The middle shell of a robot's shoulder joint, between reducer and brake. Distances run back from its front face.

- Reducer in front: 85 mm diameter, spigot 67.96 × 1, eight M3 clearance holes equally spaced on a 75 circle. These screws clamp the reducer against 117 N m peak.
- Shaft seal 17 × 23 × 3, from 1.5 to 4.5.
- Rotor bearing 17 × 26 × 5, from 5.5 to 10.5. It must hold the rotor against about 100 N of thrust either way, also when warm.
- Motor stator 57 × 13, from 11.5 to 24.5; its air gap to the rotor is 0.5.
- Brake carrier behind, at 26: 70 mm diameter, spigot 56.96 × 1.2, eight M3 clearance holes on a 62 circle, turned 22.5° from the front ones.
- Motor heat leaves through this part.
- 200 a year.

Everything here is round and has to run true to one axis, so it's turned from 6061 bar, which also carries the motor's heat away. The stator and bearing seats both open to the rear and are bored in one chucking. That keeps the 0.5 mm air gap even.

The bearing seat is 26.02 mm. Warm aluminium grows away from a steel ring, and a press fit would let go, so the bearing is bonded and holds thrust both ways. The stator is bonded in a 57.04 mm bore.

The outside follows its neighbours: 85 mm at the reducer, then a short cone down to 70 mm for the brake carrier. In front, eight M3 threads are 8.5 mm deep, nearly three diameters, as they clamp the reducer. The rear threads sit in the 6.5 mm wall round the stator and are 10 mm deep. A 1.5 mm deep recess takes the reducer's 1 mm spigot, so the flat faces meet first.

The model, in CadQuery:

```python
"""Housing 25. Its front face lies at z = -30; distances back from it run toward -z."""

import cadquery as cq

FIT = 0.04  # added to the stator's diameter for its bore
PITCH = {2: 0.4, 2.5: 0.45, 3: 0.5, 4: 0.7, 5: 0.8, 6: 1, 8: 1.25, 26: 1.5}
BODY_D = 70
REAR_PCD = 62
D, PCD, PILOT = 85, 75, 68  # flat strain wave gear, size 25
Z_HOUSING = -30
Z_SEAL = -31.5
Z_BEARING = -35.5
Z_STATOR = -41.5
Z_SEAT = -56
STATOR_D = 57
ROTOR_BEARING = (17, 26, 5)
RING_PLAY = 0.02


def turned(profile):
    """The solid of a half section: diameter, z."""
    points = [(d / 2, z) for d, z in profile]
    return cq.Workplane("XZ").polyline(points).close().revolve(360, (0, 0, 0), (0, 1, 0))


def tapped(spots, m, depth):
    """Cutters for blind tapped holes, along each spot's -z. A blind hole ends in the drill's point."""
    core = m - PITCH[m]
    end = depth + 3 * PITCH[m]
    tool = turned([(0, 0), (m, 0), (m, -depth), (core, -depth), (core, -end), (0, -end - 0.3 * core)]).val()
    return spots.eachpoint(lambda loc: tool.moved(loc), useLocalCoordinates=True)


seat, width = ROTOR_BEARING[1] + RING_PLAY, ROTOR_BEARING[2]

body = turned([
    (PILOT + 1, Z_HOUSING),
    (D - 1, Z_HOUSING),
    (D, Z_HOUSING - 0.5),
    (D, Z_STATOR - 1),
    (BODY_D, Z_STATOR - 6),
    (BODY_D, Z_SEAT + 0.5),
    (BODY_D - 1, Z_SEAT),
    (STATOR_D + 0.8, Z_SEAT),
    (STATOR_D + FIT, Z_SEAT + 0.4),
    (STATOR_D + FIT, Z_STATOR),
    (52, Z_STATOR),
    (52, Z_BEARING - width),
    (seat + 1, Z_BEARING - width),
    (seat, Z_BEARING - width + 0.5),
    (seat, Z_BEARING),
    (21.5, Z_BEARING),
    (21.5, Z_SEAL - 3),
    (23, Z_SEAL - 3),
    (23, Z_SEAL - 0.5),
    (24, Z_SEAL),
    (PILOT, Z_SEAL),
    (PILOT, Z_HOUSING - 0.5),
])

front = cq.Workplane("XY", origin=(0, 0, Z_HOUSING)).polarArray(PCD / 2, 0, 360, 8)
rear = cq.Workplane(cq.Plane((0, 0, Z_SEAT), (1, 0, 0), (0, 0, -1))).polarArray(REAR_PCD / 2, 22.5, 360, 8)

result = body.cut(tapped(front, 3, 8.5)).cut(tapped(rear, 3, 10))
```
